A busway switch box is a folded steel channel, open at both ends. We need the wall that closes its head end and carries the catch for the cover.

- The channel is 179 mm wide inside, with 1.5 mm radii in its lower corners. The cover's underside is 147 mm above its floor.
- The wall is fixed to the floor and both sides, and stands flush with the channel's end.
- The catch turns on a rivet with an 8 mm tail, 11 mm off the centreline and 98.5 mm above the floor. It rises through the cover in a plane 5 to 8 mm inside the wall.
- A pull of 200 N on the handle puts 206 N upwards on that rivet.
- A small spring bracket is welded to the inner face beside the catch.
- An arc hood stands 16.5 mm in from the end face.
- Indoors, IP20; 1,500 a year.

The wall has to close the channel and pass 206 N from the catch into it. It is laser cut from 1.5 mm DC01 and bent three times, so flanges 15 mm deep lie against the floor and both sides for spot welding. At 15 mm they stop 1.5 mm short of the arc hood's plane.

The top edge stays plain. A flange there would lie across the catch, which rises only 5 mm inside the wall.

Each lower corner is left open by 3 x 3 mm. This keeps the floor flange and side flanges from meeting in their bends, and it clears the channel's own 1.5 mm radius.

The only hole is 8 mm, for the tail of the catch's rivet. The face around it is flat, so the spring bracket can be welded on directly. Powder coat follows welding.

CAD program (build123d, mm):

```python
"""Head wall."""

from build123d import *

SHEET = 1.5
STRIP = 1.2
TAIL_D = 8
TOP = 191
BOX_L, BOX_W, BACK = 374, 182, 41
FLOOR, CEILING, INSIDE = BACK + SHEET, TOP - SHEET, BOX_W / 2 - SHEET
CATCH = Vector(-BOX_L / 2 + SHEET, -11, TOP - 50)  # under its hook, so that a pull on the cover keeps it shut
CUT = Mode.SUBTRACT


def outline(*corners):
    """A polygon of (x, y) and rounded (x, y, radius) corners."""
    with BuildSketch() as s:
        Polygon(*[c[:2] for c in corners], align=None)
        for x, y, r in (c for c in corners if len(c) == 3):
            fillet(s.vertices().sort_by_distance((x, y, 0))[0], r)
    return s.sketch


def bent(t, *points, r=0):
    """The section of bent sheet about its middle line."""
    r = r or (2 * t if t <= STRIP else t)
    ways = [(Vector(b) - Vector(a)).normalized() for a, b in zip(points, points[1:])]
    sides = {1: [], -1: []}
    for point, a, b in zip(points, ways[:1] + ways, ways + ways[-1:]):
        mitre, turn = Vector(0, 0, 1).cross(a + b) * (t / 2 / (1 + a.dot(b))), a.cross(b).Z
        for side, corners in sides.items():
            x, y, _ = Vector(point) + mitre * side
            corners.append((x, y, r if turn * side > 0 else r + t) if abs(turn) > 1e-6 else (x, y))
    return outline(*sides[-1], *sides[1][::-1])


holes = [(CATCH.Y, CATCH.Z)]
d = TAIL_D

m, y, h, flange = SHEET / 2, INSIDE - SHEET / 2, CEILING - FLOOR, 15
with BuildPart() as p:
    with BuildSketch(Plane.XY.offset(2 * SHEET)):
        add(bent(SHEET, (flange, -y), (m, -y), (m, y), (flange, y)))
    extrude(amount=h - 2 * SHEET)
    with BuildSketch(Plane.XZ):
        add(bent(SHEET, (flange, m), (m, m), (m, h)))
    extrude(amount=INSIDE - 2 * SHEET, both=True)
    with BuildSketch(Plane.YZ):
        with Locations(*[(y, z - FLOOR) for y, z in holes]):
            Circle(d / 2)
    extrude(amount=SHEET, mode=CUT)

result = p.part
```
